Where the cable trunk leaves the top of the robot's turret it needs a firm hold. The trunk is 32 mm across and runs level there.

Origin: midway between two M8 threads, 36 mm apart along the trunk's direction, in a flat milled pad. The trunk's centre must pass 100 mm above the pad and 6 mm to the side of the line through the threads. A bought hinged clamp holds it. The clamp's base stands upright, 26 mm from the trunk's centre on that same side, and takes two M6 screws 60 mm apart, one above the other.

Allow for a snag of 200 N across the trunk, and for the turret's swinging. Oil mist, indoors. 800 a year.

The clamp needs an upright face 32 mm from the screw line, over a flat foot. One L of sheet gives both, so the stand is laser-cut from 6 mm S235, bent once and powder-coated.

The foot has two 9 mm holes and runs 14 mm past them. The upright is 144 mm high, which leaves 14 mm over the upper clamp screw at 130 mm. The two M6 threads are cut straight into the sheet at 70 and 130 mm. Its 6 mm gives them six turns, so no nuts are needed behind it.

The snag bends the foot most where the holes weaken it. There 64 − 18 = 46 mm of width remains, and 200 N at about 100 mm makes 20,000 / 276 = 72 MPa, well below yield. The bend has an inner radius of 7.5 mm and ends clear of the M8 heads.

The model, in FreeCAD:

```python
"""Clamp stand."""

import math
import FreeCAD as App
import Part
from FreeCAD import Vector

CLEAR = {3: 3.4, 4: 4.5, 5: 5.5, 6: 6.6, 8: 9, 10: 11, 12: 13.5, 16: 17.5}


def both_u(*points):
    return [(s * u, v) for u, v in points for s in (-1, 1)]


BRACKET = 6
FOOT_HOLES = both_u((18, 0))
TRUNK_HOLES = both_u((30, 0))
STAND_Z, STAND_REACH = 100, 38


def bend_radius(thick):
    return thick * (1 if thick < 6 else 1.25)


def bent(start, end, back, reach, top, thick):
    """A strip of sheet along X, with a foot from back to reach and an upright to top."""
    r = bend_radius(thick)
    outer = r + thick
    y, z = reach - outer, outer  # centre of the bend
    c = math.sqrt(0.5)

    def at(v, w):
        return Vector(start, v, w)

    edges = [
        Part.LineSegment(at(back, 0), at(y, 0)).toShape(),
        Part.Arc(at(y, 0), at(y + outer * c, z - outer * c), at(reach, z)).toShape(),
        Part.LineSegment(at(reach, z), at(reach, top)).toShape(),
        Part.LineSegment(at(reach, top), at(reach - thick, top)).toShape(),
        Part.LineSegment(at(reach - thick, top), at(reach - thick, z)).toShape(),
        Part.Arc(at(reach - thick, z), at(y + r * c, z - r * c), at(y, thick)).toShape(),
        Part.LineSegment(at(y, thick), at(back, thick)).toShape(),
        Part.LineSegment(at(back, thick), at(back, 0)).toShape(),
    ]
    return Part.Face(Part.Wire(edges)).extrude(Vector(end - start, 0, 0))


piece = bent(-32, 32, -14, STAND_REACH, STAND_Z + 44, BRACKET)

FOOT_CUT = [Part.makeCylinder(CLEAR[8] / 2, BRACKET, Vector(u, v, 0)) for u, v in FOOT_HOLES]
# The trunk holes stand one above the other
STAND_THREADS = [
    Part.makeCylinder(6 / 2, BRACKET, Vector(v, STAND_REACH - BRACKET, STAND_Z + u), Vector(0, 1, 0))
    for u, v in TRUNK_HOLES
]

result = piece.cut(FOOT_CUT + STAND_THREADS)
Part.show(result)
```
